The switchgear of a benchtop machine should be wired on the bench and then go into its cabinet as one unit. Measured from the cabinet's middle and floor, four M4 standoffs, 10 mm high, stand on the front wall at x ±124, heights 30 and 146 mm. The wall leans back above 206 mm, by 11°. The unit enters through a rear opening 272 mm wide. It carries two top-hat rails 256 mm long at heights 66 and 200 mm, fixed with M4 at x ±110, and a wire duct at 130 mm, fixed at x 8 and 108. The rail units weigh 1.6 kg together. The cabinet is dry and fan cooled. Quantity: 60 a year.

With 1.6 kg spread over two rails, 2 mm sheet is stiff enough and needs no folds. Galvanised steel needs no paint in a dry cabinet.

The plate is 260 mm wide: it backs the 256 mm rails fully and passes the 272 mm opening with 12 mm to spare. It runs from 8 to 222 mm high, so both rails lie on it. At its top edge the leaning wall has come back by only about 3 mm, and the 10 mm standoffs keep the plate clear.

Four 4.5 mm holes fit the standoffs. Six 5.4 mm holes take M4 clinch nuts for rails and duct. Nobody can hold a loose nut behind the plate once it is mounted, and 2 mm of sheet gives M4 less than three turns of thread.

Everything is cut in one laser operation, with 3 mm corner radii so that the corners do not scratch the paint or cut wires.

The model, in CadQuery:

```python
"""Mounting plate."""

import cadquery as cq

CLEARANCE = {3: 3.4, 4: 4.5, 5: 5.5, 6: 6.6, 8: 9}
CLINCH_HOLE = {4: 5.4, 6: 8.7}
BOARD_W = 260
BOARD_ZS = (8, 222)
BOARD_T = 2
BOARD_SCREWS = [(x, z) for x in (-124, 124) for z in (30, 146)]
DIN_RAIL_ZS = (200, 66)
DIN_SCREW_X = 110
DUCT_X = 58
DUCT_Z = 130
DUCT_SCREW_X = 50


def both(size):
    return (-size, size)


DIN_HOLES = [(x, z) for z in DIN_RAIL_ZS for x in both(DIN_SCREW_X)] + [(DUCT_X + x, DUCT_Z) for x in both(DUCT_SCREW_X)]

plate = (
    cq.Workplane("XZ")
    .moveTo(0, sum(BOARD_ZS) / 2)
    .rect(BOARD_W, BOARD_ZS[1] - BOARD_ZS[0])
    .extrude(BOARD_T)
    .edges("|Y")
    .fillet(3)
    .pushPoints(BOARD_SCREWS)
    .circle(CLEARANCE[4] / 2)
    .cutThruAll()
    .pushPoints(DIN_HOLES)
    .circle(CLINCH_HOLE[4] / 2)
    .cutThruAll()
)

result = plate
```
